A hose lies in a loop on a flat plate on top of a robot's forearm and slides in and out as the wrist turns. Cover it against drips and snagging. Zero is the plate's top; X runs across the forearm, Y along it.
- Four posts, 67 mm high, take M6 screws from above, at (116, 225), (116, −225), (−116, −225) and (−50, −50).
- The plate is 8 mm thick and ends at X = 124. Its edge on that side should be covered too.
- The hose's top lies at 60 mm. On the −X side the loop swings out to X = −222, along most of the length. Its turn hangs out past the plate's +Y end, to about Y = 460.
- Room: up to 90 mm high, X to 140, Y to ±260; downward to −45 mm.
- The forearm moves fast, so weight counts; 4 kg at most.
- Oil mist, 10 to 55 °C.
- 300 a year.

The hose needs one side open for its whole length, so a closed box is out. A roof with a single skirt takes one bend, but it does only part of the job. Most of the hose's −X run lies bare, up to 94 mm outside the roof's edge, and so does the turn, up to about 210 mm past its end. There's no room for a roof over either: the robot's link arm can swing past at X = −145, and the room ends at Y = 260. So I ask the hose's designer for a smooth, oil-proof fabric sleeve, 1 mm thick, over the loop's whole 1.4 m. That keeps drips off and the hose's ribs from catching, but the loop itself can still hook on something. So I also ask the robot's programmer to keep it at least 50 mm from anything it could catch on, the link arm included. That costs reach: the link arm's mastering cartridge passes right under the loop, so the elbow must stay bent downward by at least 65 degrees. The hood covers the hose only together with that sleeve and that limit; alone it doesn't meet the need.

I cut it by laser from 2 mm mild steel S235 and paint it. The roof rests on the posts, 7 mm above the hose and 6 mm above its sleeve. It's 495 mm long and reaches from X = −128 to 129, which leaves at least 8.7 mm of sheet beyond each screw hole. The holes are 6.6 mm for M6.

The skirt goes down on the +X side to 32 mm below the plate's top. It hides the plate's edge with 3 mm of air between them, so the two don't rattle. The bend has an inside radius of 3 mm.

The weight is 495 × 356 × 2 mm of steel, or 2.8 kg.

The model, in build123d:

```python
"""Junction hood. The plate's top lies at Z = 224."""

import math
from collections import namedtuple
from build123d import *

X, Y, Z = Vector(1, 0, 0), Vector(0, 1, 0), Vector(0, 0, 1)
ORIGIN = Vector(0, 0, 0)
CLEAR = {3: 3.4, 4: 4.5, 5: 5.5, 6: 6.6, 8: 9, 10: 11, 12: 13.5, 16: 17.5, 24: 26}


def plane(point, way, turn=0):
    """The plane through a point that faces `way`, turned about its normal."""
    across = Y if abs(way.X) > 0.9 else X
    across -= way * across.dot(way)
    return Plane(Vector(point), across.rotate(Axis(ORIGIN, way), turn), way)


CARRIER_UNDERSIDE, CARRIER_THICK = 216, 8
Strip = namedtuple("Strip", "path thick width holes")
CARRIER_TOP = CARRIER_UNDERSIDE + CARRIER_THICK
GUIDE_AXIS = 33.5
HOOD_CEILING, HOOD_THICK = CARRIER_TOP + 2 * GUIDE_AXIS, 2


def hood(length, half, skirt, posts, open_side=False):
    top = HOOD_CEILING + HOOD_THICK / 2
    return Strip([*([] if open_side else [(-half, CARRIER_TOP + 1)]), (-half, top), (half, top), (half, skirt)], HOOD_THICK, length,
                 [(x, y, top, CLEAR[6]) for x, y in posts])


JUNCTION_HOOD = hood(495, 128, 192, [(116, 225), (116, -225), (-116, -225), (-50, -50)], open_side=True)  # the last post stands inside the hose's loop


def drum(d, start, way, length, draft=0):
    """A cylinder from a point; with draft it narrows along its way."""
    if not draft:
        return Solid.make_cylinder(d / 2, length, plane(start, way, 17))
    return Solid.make_cone(d / 2, d / 2 - length * math.tan(math.radians(draft)), length, plane(start, way, 17))


strip = JUNCTION_HOOD

with BuildPart() as piece:
    with BuildSketch(Plane.XZ):
        with BuildLine():
            FilletPolyline(*strip.path, radius=2 * strip.thick)
        trace(line_width=strip.thick)
    extrude(amount=strip.width / 2, both=True)
    for x, y, z, d in strip.holes:
        level = any(abs(a[1] - z) <= strip.thick and a[1] == b[1] for a, b in zip(strip.path, strip.path[1:]))
        way = Z if level else X
        add(drum(d, Vector(x, y, z) - way * 1.5 * strip.thick, way, 3 * strip.thick), mode=Mode.SUBTRACT)

result = piece.part
```
